- Covers and cools the speed controller of one drone motor, in the rotor's downwash.
- Datum: the flat saddle it stands on is z = 0; the motor's axis is u = 0, with u negative toward the craft.
- Controller: potted block, 41.6 x 33.6 x 18 mm, centred at u = −72. Its supply leads rise through a 20 mm hole in the saddle at u = −79.
- Three 3.5 mm motor leads leave toward the motor at z = 11, side by side over 11.5 mm.
- Saddle: ends at u = −99.5, about 51 mm wide there, with 17.5 mm corners, and 64 mm at u = −45. Two M3 threads, 8.5 mm deep, at u = −72, 22.5 mm either side.
- The motor's base is a cone, 37.5 mm in radius at z = 0 and 49 mm at z = 24.
- Spray, dust, daily hosing. 1,200 a year.

The controller has to give its heat to moving air, so the cover is its heat sink: 6061, with the potted block bonded into a 42 x 34 x 18.3 mm room. The roof above it is 4.7 mm thick. The bond has 0.2 mm at each side and 0.3 mm under the roof: in a room no deeper than the 18 mm block it would have none there, and would hold the cover off its saddle.

The outside follows the saddle's end and flanks, leans in 12° and stands 23 mm high with a 6 mm rounded top edge. It starts at u = −45. The lean keeps the upper end clear of the motor's cone, which widens toward it.

A notch 13 mm wide and 15 mm high lets the three motor leads out. Each M3 screw stands on a 5 mm ear, in a recess that runs out through the flank, so water drains and a key reaches it. 2.5 mm of wall stays between recess and room.

Milling needs two set-ups: outside and screw holes from above, then room and notch from below.

The part in FreeCAD (millimetres):

```python
"""Controller housing. Heights count from the arm tube's axis: the saddle, the brief's z = 0, lies at z = 22 here."""

import math
import FreeCAD as App
import Part
from FreeCAD import Vector

CLEAR = {3: 3.4, 4: 4.5, 5: 5.5, 6: 6.6}
MOUNT_R = 32
MOUNT_TOP = 22
MOUNT_LEAN, MOUNT_FLANK, MOUNT_CORNER = 14, 7, 12  # the mount, whose flat top is the saddle, widens upward, and its flanks close in toward the craft
SADDLE_IN = -94
RECESS_END = 36  # the screws' heads lie in notches that are open to the flanks
ESC_FRONT, ESC_H, ESC_LEAN, ESC_CORNER, ESC_ROUND = -45, 23, 12, 12, 6
ESC_U, ESC_ROOM, ESC_BOLT_V, ESC_EAR, ESC_HEAD_ROOM = -72, (42, 34, 18.3), 22.5, 5, 6  # the room leaves the bond 0.2 at each side of the controller and 0.3 over it
PHASE_WAY = 13
PHASE_NOTCH = 15


def flare(z):
    return z * math.tan(math.radians(MOUNT_LEAN))


def recess(u, v):
    """The recess for each screw's head runs out of its own flank."""
    r, z = ESC_HEAD_ROOM / 2, MOUNT_TOP + ESC_EAR
    end = math.copysign(RECESS_END, v)
    a, b = Vector(u - r, v, z), Vector(u + r, v, z)
    c, d = Vector(u + r, end, z), Vector(u - r, end, z)
    tip = Vector(u, v - math.copysign(r, v), z)
    outline = Part.Wire([
        Part.Arc(a, tip, b).toShape(),
        Part.LineSegment(b, c).toShape(),
        Part.LineSegment(c, d).toShape(),
        Part.LineSegment(d, a).toShape(),
    ])
    return Part.Face(outline).extrude(Vector(0, 0, ESC_H))


ESC_BOLTS = [(ESC_U, ESC_BOLT_V), (ESC_U, -ESC_BOLT_V)]


def housing_plan(z):
    """It continues the saddle's inner end, and stops short of the motor's base."""
    s, c = math.sin(math.radians(MOUNT_FLANK)), math.cos(math.radians(MOUNT_FLANK))
    r, end = MOUNT_R + flare(MOUNT_TOP), SADDLE_IN - flare(MOUNT_TOP)
    inner_corner = MOUNT_CORNER + flare(MOUNT_TOP)
    inset = (z - MOUNT_TOP) * math.tan(math.radians(ESC_LEAN))

    # the corners' centres stay in place as the walls lean in
    front_x, inner_x = ESC_FRONT - ESC_CORNER, end + inner_corner
    front_y = (r - ESC_CORNER + front_x * s) / c
    inner_y = (r - inner_corner + inner_x * s) / c
    flank = 90 + MOUNT_FLANK
    corners = [
        (front_x, front_y, ESC_CORNER - inset, 0, flank),
        (inner_x, inner_y, inner_corner - inset, flank, 180),
        (inner_x, -inner_y, inner_corner - inset, 180, 360 - flank),
        (front_x, -front_y, ESC_CORNER - inset, 360 - flank, 360),
    ]
    arcs = []
    for x, y, radius, start, stop in corners:
        arcs.append([
            Vector(x + radius * math.cos(math.radians(t)), y + radius * math.sin(math.radians(t)), z)
            for t in (start, (start + stop) / 2, stop)
        ])
    edges = []
    for i, points in enumerate(arcs):
        edges.append(Part.Arc(*points).toShape())
        edges.append(Part.LineSegment(points[2], arcs[(i + 1) % 4][0]).toShape())
    return Part.Wire(edges)


# The controller is bonded into it, and the rotor's wash cools both
top = MOUNT_TOP + ESC_H
housing = Part.makeLoft([housing_plan(MOUNT_TOP), housing_plan(top)], True, True)
housing = housing.makeFillet(ESC_ROUND, [e for e in housing.Edges if all(abs(v.Z - top) < 1e-3 for v in e.Vertexes)])

length, width, height = ESC_ROOM
room = Part.makeBox(length, width, height, Vector(ESC_U - length / 2, -width / 2, MOUNT_TOP))
room = room.makeFillet(4.5, [e for e in room.Edges if abs(e.CenterOfMass.z - MOUNT_TOP - height / 2) < 1e-3])
housing = housing.cut(room)

# the motor's leads leave here
housing = housing.cut(Part.makeBox(PHASE_WAY, PHASE_WAY, PHASE_NOTCH, Vector(ESC_FRONT - PHASE_WAY / 2, -PHASE_WAY / 2, MOUNT_TOP)))

for u, v in ESC_BOLTS:
    housing = housing.cut(recess(u, v))
    housing = housing.cut(Part.makeCylinder(CLEAR[3] / 2, ESC_EAR, Vector(u, v, MOUNT_TOP)))

result = housing
Part.show(result)
```
